- Joins the post of a robot's rack carrier to the frame below it.
- Datum: the post's axis. The post is a 60 mm square aluminium tube and ends on the plate's upper face.
- Two cross tubes lie against the lower face. They are aluminium, 30 mm square and 300 mm long, centred 130 mm to either side of the axis.
- Frame and rack pull down with 400 N, at worst all on one cross tube.
- Room: a gap in the rack, 350 mm along the frame, and 290 mm across it.
- Paint shop; the parts are cleaned with solvent.
- 1,000 pieces a year.

The post is narrow and the cross tubes stand 260 mm apart, so something flat has to spread the load between them. A plate does that with no forming. It is laser cut from 6061-T6, which welds to both kinds of tube and needs no paint against solvent.

It is 300 mm long, so it reaches 5 mm past the cross tubes' outer sides and leaves a ledge for the weld. Across the frame it measures 200 mm, which gives each tube a seam of that length. Both sizes stay inside the gap in the rack.

The plate bends between the post's side and a cross tube, 100 mm away. The post holds only 60 mm of its width, so the rest is not counted there. With all 400 N on one tube, 40 N m on 60 × 10² / 6 = 1,000 mm³ makes 40 MPa. That is low enough for aluminium softened by welding, which yields at about 100 MPa. The corners are rounded 6 mm, and the plate is tumbled to take off the burr.

CAD program (OpenSCAD, mm):

```openscad
// Frame plate.

$fn = 96;

TOOL_PLATE = [300, 200, 10];
CORNER_RADIUS = 6;

module plate(size, radius) {
    linear_extrude(size[2])
        offset(r = radius)
            square([size[0] - 2 * radius, size[1] - 2 * radius], center = true);
}

plate(TOOL_PLATE, CORNER_RADIUS);
```
